This tray carries a whole pool robot in chlorinated water, with up to 150 N on one wheel; 20,000 a year. From the floor under the robot's middle (x left, y aft, z up, mm) it carries at z 17.5 a 206.5 x 120.5 core (screws ±90, 73/165) and a basket well (±86, -72; ±92, 20), and meets the basket's 104-wide inlet at y -84, z 25; rear axle plates lie on x ±149.5 at y 180, z 79, each with a 10 mm peg 28 below the axle and four screws (y 154/206, z 69; y 162/198, z 39) seated at x ±159, while front axles seat on x ±128 at y -128, z 47.5 and shift 3 either way. Hood (±72/±106, -150) and rear shell (±134, 230) land on z 80, side handles at y -56/80, z 66, a wiper and a drain flap under y -54 and -116, and three cable connectors at (123.5, 66) and (±78, 201). A drive belt runs outside each side wall at x ±159 to ±175, its lower run below z 21 under the tray's ledges; the front axles' shift sets it. The roller motor's 4 mm cable crosses the front wall at x 40, z 71.

So many seats at fixed places ask for one moulding. ABS stands pool water and is tough enough for knocks. The tray opens upward with 1 degree of draft; a slide on each side forms the axle seats and side holes.

Floor and walls are 3.5 mm. A peg with 150 N on it bears on 10 x 3.5 mm of wall, a nominal 4.3 MPa. Hollow bosses reach out to x 159 for the axle plates' screws. Behind the core a thin beam crosses the floor, 58 mm above the ground in the middle and 77 mm near the walls, to tie the rear axles together. Short ribs brace the walls.

The front axles pass through level slots, so they slide without changing height. Small cones on the floor guide the core and the well to their screws. Slit tubes grip the connectors. Slots in the floor let the water out when the robot is lifted.

The part in FreeCAD (millimetres):

```python
"""Chassis."""

import math
import FreeCAD as App
import Part
from FreeCAD import Vector

WALL = 3
DRAFT = 1.0
LOW_DRAFT = 0.6
CORNER, ROOT = 1.5, 0.8  # inside radii of the mouldings: where two walls meet, and at the foot of a rib or boss
GATE_SINK = 0.8  # room over a gate that faces another piece
SIDES = (1, -1)
UP = Vector(0, 0, 1)
DOWN = Vector(0, 0, -1)
XY = App.Placement()
XZ = App.Placement(Vector(0, 0, 0), App.Rotation(Vector(1, 0, 0), 90))  # its normal is -y
YZ = App.Placement(Vector(0, 0, 0), App.Rotation(Vector(1, 1, 1), 120))  # its normal is +x
PILOT, CLEAR, BOSS = 2.8, 3.8, 7.6  # for 3.5 thread-forming screws
SMALL_PILOT = 2.3
SMALL_BOSS = 6.2
BIG_PILOT, BIG_CLEAR = 3.3, 4.5  # for 4.2
SPIGOT = 5
SQUEEZE = 0.85
REAR_R = 79
FRONT_R = 47.5
REAR = (180, REAR_R)
FRONT = (-128, FRONT_R)
SILL_Z = 80
HALF = 149.5
BARREL_R = 56
TAIL_SCREWS = [(s * 134, 230) for s in SIDES]
SIDE_BAR = 12
SIDE_SCREW_Z = 66
SIDE_OUT = [(130, -62, 0), (186, -62, 18), (201, 86, 18), (130, 86, 0)]
SIDE_SCREWS = (SIDE_OUT[0][1] + SIDE_BAR / 2, SIDE_OUT[3][1] - SIDE_BAR / 2)
BASKET_WALL = 2
DOOR_Z = 25
INLET_Y = -84
INLET = [(-52, INLET_Y + 16, 8), (-52, INLET_Y - 8, 10), (-22, INLET_Y - 18, 40), (22, INLET_Y - 18, 40), (52, INLET_Y - 8, 10), (52, INLET_Y + 16, 8)]
FLAP_T = 1.2
FLOOR_Z, FLOOR_T, BOW_Y, BOW_X = 14, 3.5, -160, 128
FLOOR_TOP = FLOOR_Z + FLOOR_T
GATE_PAD = (0, 20, FLOOR_Z - SQUEEZE * WALL)
DRAIN_Y, DRAIN_SCREWS, WELL_SINK = -116, [(s * 18, -130) for s in SIDES], 1
BILGE_SLOTS = [(s * 124, y) for s in SIDES for y in (-10, 30)]
CHASSIS_HALF = [(BOW_X, BOW_Y, 10), (BOW_X, -108, 12), (HALF, -86, 24), (HALF, 250, 0)]
STRIP_Y, NOTCH_X = -54, 40
LEDGE_X, LEDGE_Y, LEDGE_Z, LEDGE_HEM, LEDGE_FALL = 182, (-62, 66), 36, 23, 9  # over each belt's lower run
STRIP_SCREWS = [(-75 + 30 * k, STRIP_Y) for k in range(6)]
WELL_SCREWS = [(s * x, y) for x, y in ((86, -72), (92, 20)) for s in SIDES]
HOOD_SCREWS = [(s * x, -150) for x in (72, 106) for s in SIDES]
HORNS, HORN_D, HORN_END = [(s * y, z) for y, z in ((26, -10), (18, -40)) for s in SIDES], 8.4, 159  # bosses for an axle plate's screws, from the rear axle
PEG_Z, PEG_D, PLATE_PLAY = -28, 10, 0.6
TAKE_UP = 3  # a front axle slides so far each way, to set its belt
CROSS_RIB_Y, CROSS_RIB_Z, RIB_TOP, WELL_PINS = REAR[0] + 10, 58, 42, [(s * 90, -2) for s in SIDES]
STUB_THREAD = 8
NUT_SEAT = BOW_X - FLOOR_T
TUB_X = 104.5
TUB_FRONT = 57.5
TUB_REAR = 180.5
TUB_MID = (TUB_FRONT + TUB_REAR) / 2
TUB_FEET = [(s * 90, TUB_MID + k * 46) for s in SIDES for k in SIDES]
TUB_GUIDES = [*((s * (TUB_X + 1.1), TUB_MID + 8) for s in SIDES), *((s * 60, y) for s in SIDES for y in (TUB_FRONT - 1.1, TUB_REAR + 1.1))]
PLUG_D = 12
CLASP_Z = 90
CLASPS = {"roller motor": (123.5, 66, PLUG_D, -90), "line": (78, 201, PLUG_D, 0), "panel": (-78, 201, 16, 0)}  # in-line cable connectors: place, diameter, way of the slit


def tan(degrees):
    return math.tan(math.radians(degrees))


def both(half):
    """A whole outline from its left half."""
    return [*half, *((-p[0], *p[1:]) for p in half[::-1] if p[0])]


def outline(corners, inset=0, z=0):
    """A closed line through corners (x, y, radius), counter-clockwise, moved in by inset."""
    spots, ends = [Vector(c[0], c[1], z) for c in corners], []
    for k, spot in enumerate(spots):
        a, b = (spot - spots[k - 1]).normalize(), (spots[(k + 1) % len(spots)] - spot).normalize()
        turn = math.atan2(a.cross(b).z, a.dot(b))
        inward = UP.cross(a + b).normalize()
        tip = spot + inward * (inset / math.cos(turn / 2))
        r = max(corners[k][2] - math.copysign(1, turn) * inset, 0.5) if corners[k][2:] and corners[k][2] else 0
        run = r * abs(math.tan(turn / 2))
        ends.append((tip - a * run, tip + inward * math.copysign(r / math.cos(turn / 2) - r, turn), tip + b * run, r))
    edges = []
    for k, (a, mid, b, r) in enumerate(ends):
        if r:
            edges.append(Part.Arc(a, mid, b).toShape())
        edges.append(Part.LineSegment(b, ends[(k + 1) % len(ends)][0]).toShape())
    return Part.Wire(edges)


def oblong(length, width, r=0, x=0, y=0):
    return [(x + a * length / 2, y + b * width / 2, r) for a, b in ((1, -1), (1, 1), (-1, 1), (-1, -1))]


def tapered(foot, top):
    """The solid between an outline and the same one moved in, with flat and conical sides."""
    faces = [Part.Face(foot), Part.Face(top)]
    for low, high in zip(foot.Edges, top.Edges):
        a, b = low.valueAt(low.FirstParameter), low.valueAt(low.LastParameter)
        c, d = high.valueAt(high.FirstParameter), high.valueAt(high.LastParameter)
        if isinstance(low.Curve, Part.Circle):
            angle = math.degrees(low.LastParameter - low.FirstParameter)
            faces.append(Part.LineSegment(a, c).toShape().revolve(low.Curve.Center, low.Curve.Axis, angle))
        else:
            faces.append(Part.Face(Part.makePolygon([a, b, d, c, a])))
    solid = Part.Solid(Part.Shell(faces))
    if solid.Volume < 0:
        solid.reverse()
    return solid


def prism(corners, start, end, draft=DRAFT, inset=0, on=XY):
    """The outline at height start, narrowing by draft on its way to end."""
    foot = outline(corners, inset, start)
    if draft:
        top = outline(corners, inset + abs(end - start) * tan(draft), end)
        rounded = all(c[2:] and c[2] for c in corners)
        form = Part.makeLoft([foot, top], True, True) if rounded else tapered(foot, top)
    else:
        form = Part.Face(foot).extrude(Vector(0, 0, end - start))
    form.Placement = on
    return form


def across(corners, start=-400, end=400, inset=0):
    """An outline in (y, z), run along x."""
    return prism(corners, start, end, 0, inset, YZ)


def block(x0, x1, y0, y1, z0, z1):
    return Part.makeBox(abs(x1 - x0), abs(y1 - y0), abs(z1 - z0), Vector(min(x0, x1), min(y0, y1), min(z0, z1)))


def rod(at, d, length, way=UP, draft=0):
    """A cylinder from at, or a cone that narrows by draft."""
    if draft:
        return Part.makeCone(d / 2, d / 2 - length * tan(draft), length, Vector(*at), Vector(*way))
    return Part.makeCylinder(d / 2, length, Vector(*at), Vector(*way))


def posts(spots, d, start, end, draft=0):
    """One along z at each spot, d across at start."""
    return [rod((x, y, start), d, abs(end - start), UP if end > start else DOWN, draft) for x, y in spots]


def gate_pocket(at, way=DOWN):
    """It takes up what is left of a neighbour's sprue."""
    return rod(at, 9, GATE_SINK, way, 45)


def point(edge, k=0.5):
    """The point at the fraction k of an edge's length."""
    return edge.valueAt(edge.getParameterByLength(k * edge.Length))


def level(edges, z):
    """Those of the edges that lie at height z."""
    return [e for e in edges if all(abs(point(e, k).z - z) < 0.01 for k in (0, 0.5, 1))]


def creases(solid, least=50):
    """A solid's sharp edges."""
    found = []
    for edge in solid.Edges:
        middle = point(edge)
        normals = [face.normalAt(*face.Surface.parameter(middle)) for face in solid.ancestorsOfType(edge, Part.Face)]
        if len(normals) == 2 and math.degrees(normals[0].getAngle(normals[1])) > least:
            found.append(edge)
    return found


def seams(whole, parts):
    """The edges where the parts of a whole meet: those that no part had before."""
    old, near = [], 0.01
    for part in parts:
        for e in part.Edges:
            if not e.Degenerated:
                b = e.BoundBox
                old.append((b.XMin - near, b.XMax + near, b.YMin - near, b.YMax + near, b.ZMin - near, b.ZMax + near, e))
    found = []
    for edge in whole.Edges:
        if edge.Degenerated:
            continue
        x, y, z = point(edge)
        close = [e for x0, x1, y0, y1, z0, z1, e in old if x0 < x < x1 and y0 < y < y1 and z0 < z < z1]
        spot = Part.Vertex(x, y, z)
        if not any(spot.distToShape(e)[0] < 0.001 for e in close):
            found.append(edge)
    return found


def pilots(spots, d, start, end):
    """Deep holes for thread-forming screws, drafted from their mouths at start."""
    return posts(spots, d + 0.1, start, end, LOW_DRAFT)


def along(a, b):
    """The frame at a, in plan, with x toward b."""
    return App.Placement(Vector(a[0], a[1], 0), App.Rotation(UP, math.degrees(math.atan2(b[1] - a[1], b[0] - a[0]))))


def rib(a, b, root, tip, thick=1.6):
    """A rib from a to b in plan, thick at its tip and drafted toward its root."""
    return prism(oblong(math.dist(a, b), thick, 0, math.dist(a, b) / 2), tip, root, -LOW_DRAFT, on=along(a, b))


def lug(a, b, width, start, end, draft):
    """A boss at b that is tied back to a."""
    r, reach = width / 2, math.dist(a, b)
    return prism([(reach + r, -r, 0.9 * r), (reach + r, r, 0.9 * r), (0, r, 0), (0, -r, 0)], start, end, draft, on=along(a, b))


def gusset(y, inner, wall, low, high, thick=1.8):
    """A rib across the floor at y that rises from low at x = inner to high at the wall."""
    side = [(inner - math.copysign(2, wall), FLOOR_Z), (wall, FLOOR_Z), (wall, high), (wall - math.copysign(8, wall), high), (inner, low)]
    return prism(side, -y - 5, -y + 5, 0, on=XZ).common(rib((inner, y), (wall, y), FLOOR_Z + 1, high, thick))


def chassis_form(inset=0):
    side = [(BOW_Y - 2, 140, 0), (BOW_Y - 2, FLOOR_Z, 16), (REAR[0] + BARREL_R - 2, FLOOR_Z, 48), (REAR[0] + BARREL_R + 2, 140, 0)]
    front = [(-HALF - 1, 140, 0), (-HALF - 1, FLOOR_Z, 14), (HALF + 1, FLOOR_Z, 14), (HALF + 1, 140, 0)]
    form = prism(both(CHASSIS_HALF), SILL_Z, 0, DRAFT, inset)
    return form.common(across(side, inset=inset)).common(prism(front, -300, 300, 0, inset, XZ))


CORE = chassis_form(1)  # ribs and bosses end within the walls, at this form


def flutes(width, top):
    """Hollows in the chassis' front wall, cored from below, whose roofs carry the hood."""
    return [lug((x, y - 18), (x, y), width, top, -20, -DRAFT) for x, y in HOOD_SCREWS]


def horns(s, d, start, end, draft):
    """On side s, one for each screw of the axle plate; they run along x from start."""
    return [rod((s * start, REAR[0] + y, REAR[1] + z), d, abs(end - start), (math.copysign(1, s * (end - start)), 0, 0), draft) for y, z in HORNS]


def level_slot(at, d, reach, start, end):
    """A slot along y, d wide, that runs through along x."""
    return across(oblong(d + 2 * reach, d, d / 2 - 0.01, *at), start, end)


def chassis_notches():
    """They pass the rear axles' hubs and the roller motor's cable."""
    def notch(at, half, foot):
        return [(at - half - 2, 90, 0), (at - half, foot, half * 0.8), (at + half, foot, half * 0.8), (at + half + 2, 90, 0)]
    return [*(across(notch(REAR[0], 9, 69), s * 144, s * 152) for s in SIDES), prism(notch(NOTCH_X, 4, 67), -BOW_Y - 6, 5 - BOW_Y, 0, on=XZ)]


SIDE_SEAT = HALF - FLOOR_T - (SILL_Z - SIDE_SCREW_Z) * tan(DRAFT)


def ledge_roof(s, sink=0):
    """All that lies under the top of the belt's ledge on side s."""
    return prism([(s * HALF / 2, 0), (s * 2 * HALF, 0), *((s * x, LEDGE_Z - sink - (x - HALF) * tan(LEDGE_FALL)) for x in (2 * HALF, HALF / 2))], -100, 100, 0, on=XZ)


def belt_ledge(s):
    plan = oblong(2 * LEDGE_X, LEDGE_Y[1] - LEDGE_Y[0], 8, 0, sum(LEDGE_Y) / 2)
    ledge = prism(plan, LEDGE_Z + 2, LEDGE_HEM).common(ledge_roof(s))
    hollow = prism(plan, LEDGE_HEM, LEDGE_Z + 2, DRAFT, 2.4).common(ledge_roof(s, 2.4))
    return ledge.cut(hollow).cut(CORE).cut(posts([(s * (HALF + 3), 0)], 3, 0, SILL_Z))  # with a vent


def clasp(x, y, d, way):
    """A slit tube that grips an in-line connector; the lead leaves through the slit."""
    top = CLASP_Z + 8
    slit = prism(oblong(20, 7.5, 0, 10), FLOOR_Z, top, -LOW_DRAFT).rotated(Vector(0, 0, 0), UP, way)
    tube = rod((0, 0, top), d + 3, top - FLOOR_Z - 1, DOWN, -LOW_DRAFT).cut(rod((0, 0, top), d + 0.16, top, DOWN, LOW_DRAFT))
    return tube.cut(slit).translated(Vector(x, y, 0))


def rear_beam():
    """A rib between the rear axles, which rises toward each; it turns in to both clasps that stand behind it."""
    (x, y), top = CLASPS["line"][:2], SILL_Z - 3
    plan = both([(x - y + CROSS_RIB_Y, CROSS_RIB_Y, 3), (x, y, 3), (x + y - CROSS_RIB_Y, CROSS_RIB_Y, 3), (HALF + 5, CROSS_RIB_Y, 0), (HALF + 5, 260, 0)])
    web = prism(plan, top, FLOOR_Z + 1, -LOW_DRAFT, -0.8).cut(prism(plan, top, FLOOR_Z + 1, LOW_DRAFT, 0.8))
    over = prism(both([(108, CROSS_RIB_Z), (HALF - 10, top), (HALF - 10, SILL_Z)]), -260, 0, 0, on=XZ)
    return web.cut(over).cut([rod((x, y, 0), d + 1.4, CLASP_Z) for x, y, d, _ in CLASPS.values()]).common(CORE)


def chassis_ribs():
    ribs = []
    for s in SIDES:
        ribs += [rib((s * 112, y), (s * (HALF - 2.5), y), FLOOR_Z + 1, RIB_TOP, 1.8) for y in (-30, 10, 50, 110)]
        ribs += [rib((s * 135, y + k * 9), (s * (HALF - 2), y + k * 9), FLOOR_Z + 1, SILL_Z - 2) for y in SIDE_SCREWS for k in SIDES]  # beside the handle's screws
        ribs += [gusset(FRONT[0] + 15, s * 86, s * (BOW_X - 2), 24, SILL_Z - 3)]  # the front axle stands between it and the bow's corner
        ribs += [gusset(REAR[0] - 10.5, s * 108, s * (HALF - 2), 30, SILL_Z - 3)]  # and the rear axle between this and the beam
    return [web.common(CORE) for web in ribs]


def slot_line(length, width, z):
    """A slot's outline, with round ends."""
    r, run = width / 2, length / 2 - width / 2
    a, b, c, d = Vector(-run, -r, z), Vector(run, -r, z), Vector(run, r, z), Vector(-run, r, z)
    return Part.Wire([
        Part.LineSegment(a, b).toShape(),
        Part.Arc(b, Vector(run + r, 0, z), c).toShape(),
        Part.LineSegment(c, d).toShape(),
        Part.Arc(d, Vector(-run - r, 0, z), a).toShape(),
    ])


def floor_slot(x, y, length, width, turn=0):
    """A slot through the floor, drafted from below."""
    lean = FLOOR_T * tan(DRAFT)
    form = tapered(slot_line(length, width, FLOOR_Z), slot_line(length - 2 * lean, width - 2 * lean, FLOOR_TOP))
    form.Placement = App.Placement(Vector(x, y, 0), App.Rotation(UP, turn))
    return form


WELL_GATE, TUB_GATE = (0, 36, FLOOR_TOP), (0, TUB_MID, FLOOR_TOP)

outside = block(-200, 200, -200, 300, 0, SILL_Z - 5).cut(CORE)
room = chassis_form(FLOOR_T).Solids[0]
room = room.makeFillet(CORNER, [e for e in creases(room) if point(e).z < SILL_Z - 1])
chassis = chassis_form().cut(room)

parts = [*chassis_ribs(), *(flute.common(CORE) for flute in flutes(16, SILL_Z)), rear_beam()]
joined = chassis.fuse(parts).removeSplitter()
roots = seams(joined, [chassis, *parts])
chassis = joined.makeFillet(ROOT, [e for e in roots if point(e).z < SILL_Z - 3.1 and not level([e], RIB_TOP)])

parts = [*(clasp(*place).cut(outside) for place in CLASPS.values()), prism(INLET, DOOR_Z - 0.3, FLOOR_Z + 1, -DRAFT), *(belt_ledge(s) for s in SIDES)]
joined = chassis.fuse(parts).removeSplitter()
roots = seams(joined, [chassis, *parts])
chassis = joined.makeFillet(ROOT, level(roots, FLOOR_TOP) + [e for e in roots if point(e).z > LEDGE_HEM + 0.1 and abs(point(e).x) > HALF - FLOOR_T])  # the inlet, the clasp that the beam doesn't brace, and the ledges
chassis = chassis.cut([*flutes(10.6, SILL_Z - WALL), prism(INLET, DOOR_Z, 0, -DRAFT, BASKET_WALL), prism(INLET, FLOOR_Z + 2, FLOOR_Z, -40, BASKET_WALL)])  # the inlet has a flared mouth

bosses = posts(HOOD_SCREWS, BOSS - 1.2, SILL_Z - 11, SILL_Z - 1, -DRAFT) + [lug((x, y + 6), (x, y), BOSS - 0.6, SILL_Z, 30, -LOW_DRAFT).common(CORE) for x, y in TAIL_SCREWS]
bosses += posts(TUB_GUIDES, 4.4, FLOOR_TOP, FLOOR_TOP + 5, 12) + posts(WELL_PINS, 4, FLOOR_TOP, FLOOR_TOP + 4.5, 6)  # cones that locate the core and the well
bosses += posts(STRIP_SCREWS + DRAIN_SCREWS, SMALL_BOSS, DOOR_Z - 1, FLOOR_Z + 1, -DRAFT)
bosses += posts(STRIP_SCREWS, SPIGOT, FLOOR_Z, FLOOR_Z - SQUEEZE * WALL) + posts(DRAIN_SCREWS, SPIGOT, FLOOR_Z, FLOOR_Z - SQUEEZE * FLAP_T)
bosses += [rod(GATE_PAD, 7, SQUEEZE * WALL, UP, -45)]  # the sprue is cut off here
holes = pilots(HOOD_SCREWS + TAIL_SCREWS, PILOT, SILL_Z, SILL_Z - 11) + posts(TAIL_SCREWS, CLEAR, SILL_Z - 11, 30, -LOW_DRAFT)
holes += pilots(STRIP_SCREWS + DRAIN_SCREWS, SMALL_PILOT, FLOOR_Z - WALL, DOOR_Z) + posts(WELL_SCREWS + TUB_FEET, CLEAR, 0, FLOOR_TOP + 1) + posts(WELL_SCREWS, 7.4, 0, FLOOR_Z + WELL_SINK)
holes += [rod(Vector(*GATE_PAD) + Vector(0, 0, FLOOR_T), 4, SQUEEZE * WALL, UP, -45), *chassis_notches(), gate_pocket(WELL_GATE), gate_pocket(TUB_GATE)]
for s in SIDES:
    bosses += [level_slot(FRONT, 26, TAKE_UP, s * (BOW_X - 2), s * BOW_X)]  # seat of the front axle's post
    holes += [prism(oblong(4, 17 + 2 * TAKE_UP, 0, s * (NUT_SEAT - 2.04), FRONT[0]), FRONT[1] - 8.5, SILL_Z, -0.52)]  # seat of its washer
    bosses += horns(s, HORN_D, HORN_END, HALF - 2.5, -DRAFT)
    holes += [level_slot(FRONT, STUB_THREAD + 0.2, TAKE_UP, s * (NUT_SEAT - 1), s * (BOW_X + 1))]
    holes += [*horns(s, BIG_PILOT + 0.15, HORN_END, HALF - 5.5, LOW_DRAFT), level_slot((REAR[0], REAR[1] + PEG_Z), PEG_D + 0.1, PLATE_PLAY, s * (HALF - 5.5), s * HALF)]
    holes += [rod((s * (SIDE_SEAT - 1), y, SIDE_SCREW_Z), BIG_CLEAR, 6, (s, 0, 0)) for y in SIDE_SCREWS]
    holes += [prism(oblong(24, 4, 1.9, s * 108, CROSS_RIB_Y + 5), FLOOR_Z, FLOOR_TOP + 4)]  # drains behind the beam
chassis = chassis.fuse(bosses).removeSplitter()
chassis = chassis.cut(holes)

# slots that drain the well and the hull
slots = [floor_slot(s * 19, DRAIN_Y + k * 6, 34, 3) for s in SIDES for k in (-1, 0, 1)]
slots += [floor_slot(x, y, 28, 5, 90) for x, y in BILGE_SLOTS]
chassis = chassis.cut(slots).removeSplitter()

result = chassis
Part.show(result)
```
